Sliding catch that holds a drive carrier's handle shut until a button pushes it aside.
- Datum: centre of the frame joint; x rearward, y left, z up; mm.
- Duct: z ±4.75 at the rear, narrowing 0.6° a side forward; front wall x -8.3, rear screen x -0.12. The screen is firm only beyond y 16.4; nearer the middle it has air holes.
- Rest stop at y 8.4; travel 2 toward +y.
- In the way: a boss y 17.2 to 21.6, z ±2.3, with a rib z ±0.7 that reaches to y 16.4 forward of x -4.3; and a 3.6 spring along x at y 26.3.
- Handle's hook: 3.4 high, arrives along x with a 35° ramp; barb front face x -5.7, tip y 12.3. It pulls forward with 26 N.
- Button: two noses at |z| 2.8 to 4.2, tips at x -7, y 24.9 to 25.8, 35° ramps; stroke 2.8 rearward. Its two guide legs also run rearward through the duct, z ±2.4, at y 21.85 to 23.85 and 28.75 to 30.75; from y 29.55 the second has wings to z ±4.45.
- Return spring: 2.9 bore, 3.6 outside, axis x -2.3, z 0, bearing on the boss.
- V-0 wanted; 300,000 a year.

Everything this part does is sliding: on the duct, on the hook's ramp and on the button's. I choose acetal for its low friction. It isn't V-0, and I report that as a shortfall. A two-plate mould makes it.

The boss and the button's spring stand in its path, so it is a fork, with one arm above them and one below. The arms end in notches with 35 degree ramps, where the button's noses push. The 2.8 mm stroke gives 2.0 mm of travel, against a bite of 1.2 mm.

The tooth reaches to y 11.1 and has a matching lead-in for the hook. Behind it is a pocket for the barb. The tooth joins both arms, over about 5.4 mm2 each, so 26 N shears it at 2.4 MPa.

A spigot 2.6 mm in diameter centres the return spring. The back is set 0.3 mm forward near the air holes, so the catch rubs only where the screen is firm.

CAD program (FreeCAD, mm):

```python
"""Catch. A fork that slides along the duct, astride the boss and the button's spring"""

from math import radians, tan

import FreeCAD as App
import Part
from FreeCAD import Vector

GUIDE_DRAFT = 0.6
PLAY = 0.2
HALF = 7.5
FOOT_REACH = 3
SCREW_FAR = 19.4
DUCT_HALF = 4.75
GUIDE = -8.3
BOSS_Y = 17.2
SHEET = 0.12
STROKE, RAMP = 2.8, 35  # the button's travel, and the angle of all the latch's ramps to it
NOSE_X = -7
NOSE_Y = 24.9
CATCH_XS, CATCH_YS, CATCH_HALF, YOKE_HALF = (GUIDE + 0.1, -SHEET - 0.1), (8.4, 27.5), DUCT_HALF - 0.15, 2.6
RAMP_Y, CATCH_RELIEF = 26.6, 0.3  # where its ramps begin; its back stands clear of the screen's air holes
TOOTH_X, TOOTH_YS, TOOTH_LAND, TOOTH_HALF = -6.15, (11.1, 14.2), 0.4, 2.1
COIL_D = 3.6
COIL_X = -2.3
COIL_YS = (9.5, BOSS_Y + 0.1)
SPIGOT_D = 2.6
SPIGOT_L = 1.4
SLOPE = tan(radians(RAMP))
THROW = STROKE * SLOPE
PAD_Y = SCREW_FAR - FOOT_REACH


def prism(corners, half):
    """An outline in the XY view, extruded to half on either side."""
    points = [Vector(x, y, -half) for x, y in corners]
    return Part.Face(Part.makePolygon(points + points[:1])).extrude(Vector(0, 0, 2 * half))


def block(xs, ys, half, r=0):
    """A block with corner radius r. It narrows along X, from the first place given to the second."""
    sections = []
    for x in xs:
        inset = abs(x - xs[0]) * tan(radians(GUIDE_DRAFT))
        margin = r or inset  # the corner radii shrink with the draft, about fixed centres
        y1, y2, z = ys[0] + margin, ys[1] - margin, half - margin
        points = [Vector(x, y1, -z), Vector(x, y2, -z), Vector(x, y2, z), Vector(x, y1, z)]
        section = Part.makePolygon(points + points[:1])
        if r:
            section = Part.Face(section).makeOffset2D(r - inset).OuterWire
        sections.append(section)
    return Part.makeLoft(sections, True, True)


def ramp_y(x):
    """The ramp on which button and catch meet, at rest."""
    return RAMP_Y - (x - CATCH_XS[0]) * SLOPE


def upright_edges(shape, corners):
    """The edges along Z that stand on the given corners of the XY view."""
    return [
        edge
        for edge in shape.Edges
        if any(all(abs(v.X - x) < 1e-4 and abs(v.Y - y) < 1e-4 for v in edge.Vertexes) for x, y in corners)
    ]


(front, back), (start, end), (tip, root) = CATCH_XS, CATCH_YS, TOOTH_YS
low, notch = back - CATCH_RELIEF, NOSE_X + STROKE + PLAY

part = block((back, front), (start, end), CATCH_HALF, r=0.4)
part = part.cut(block((front, back), (root, end + 1), YOKE_HALF + PLAY / 2))

# Way of the handle's hook, the tooth with its lead-in, and the room for the barb behind it
part = part.cut(block((front, back), (start - 1, tip), TOOTH_HALF + PLAY))
part = part.cut(block((back, TOOTH_X), (tip - 0.15, root + 0.5), TOOTH_HALF))
land = TOOTH_X - TOOTH_LAND
part = part.cut(
    prism([(front, tip + (land - front) * SLOPE), (land + 1, tip - SLOPE), (front, tip - SLOPE)], TOOTH_HALF)
)

# The spring's seat and spigot
seat_x, seat_y = COIL_X - COIL_D / 2, start + PLAY
seat = Part.makeBox(low - seat_x, COIL_YS[0] - seat_y, 2 * YOKE_HALF, Vector(seat_x, seat_y, -YOKE_HALF))
spigot = Part.makeCylinder(SPIGOT_D / 2, SPIGOT_L, Vector(COIL_X, COIL_YS[0], 0), Vector(0, 1, 0))
part = part.fuse(seat).fuse(spigot).removeSplitter()

# Notches for the button's noses; their ramps begin with a radius
side = NOSE_Y - THROW - 0.4
ramps = [
    (front, end + 1),
    (front, RAMP_Y),
    (notch, ramp_y(notch)),
    (notch, side),
    (front - 1, side - 0.1),
    (front - 1, end + 1),
]
notches = prism(ramps, HALF)
notches = notches.makeFillet(0.3, upright_edges(notches, ramps[2:4]))
notches = notches.makeFillet(0.6, upright_edges(notches, ramps[1:2]))
part = part.cut(notches)

# It bears only where the screen is firm.
part = part.cut(prism([(low, start - 1), (low, PAD_Y - 0.5), (back, PAD_Y), (back, start - 1)], HALF))

result = part.removeSplitter()
Part.show(result)
```
